Between a kettle's steel floor and its 1000 W element lies a part that evens out the heat; 100,000 are needed a year. Positions count from the kettle's axis, with angles from the temperature probe. The floor is flat to a radius of 53 mm. The element is a horseshoe, 10 mm wide on a mean radius of 44 mm, open for 35° either side of the probe. The probe's M6 nut, 10 mm across flats, sits against the floor at a radius of 35 mm and is tightened with a socket. Five M3 studs with 4.5 mm bases stand 8 mm off the floor: at radius 28 mm on 60°, 180°, 300° and 245°, and at 25 mm on 120°. Beyond this part they must still take a 1 mm ear, a 0.5 mm washer and 4 mm of thread.

The element's face is about 22 cm², so on its own it would press 45 W/cm² into thin steel that hardly spreads it. A disc of aluminium 3003, 104 mm across, brings the average to about 12 W/cm², but not evenly. At the boil about 10,000 W/m²K passes through the steel into the water, so heat runs only some √(190 × 0.002 / 10,000) = 0.006 m, or 6 mm, sideways in 2 mm of aluminium. The floor over the element therefore still takes 25 to 30 W/cm², over a third less than without the disc, and the middle takes little. It covers the element with 3 mm to spare at the rim and stays on the flat of the floor.

The studs allow up to 2.5 mm of thickness. I take 2 mm, which leaves 4.5 mm of thread. The disc is flat with plain round holes, so one stroke of a compound die makes blank and holes together, and tumbling takes off the burr.

The stud holes are 5 mm, 0.25 mm clear of the bases all round. The probe's hole is 17 mm, which leaves 2.7 mm round the nut's corners for a thin-walled socket, and 8.5 mm of metal to the disc's edge.

The part in CadQuery (millimetres):

```python
"""Spreader."""

import math

import cadquery as cq

SPREADER_D, SPREADER_T = 104, 2
POSTS = [(28, a) for a in (60, 180, 300)]
FUSE_STUD, EARTH_STUD, SENSOR = (25, 120), (28, 245), (35, 0)
STUD_HOLE = 5
SENSOR_ROOM = 17


def polar(r, angle):
    return r * math.cos(math.radians(angle)), r * math.sin(math.radians(angle))


result = (
    cq.Workplane("XY")
    .circle(SPREADER_D / 2)
    .extrude(SPREADER_T)
    .pushPoints([polar(*p) for p in POSTS + [FUSE_STUD, EARTH_STUD]])
    .circle(STUD_HOLE / 2)
    .cutThruAll()
    .pushPoints([polar(*SENSOR)])
    .circle(SENSOR_ROOM / 2)
    .cutThruAll()
)
```
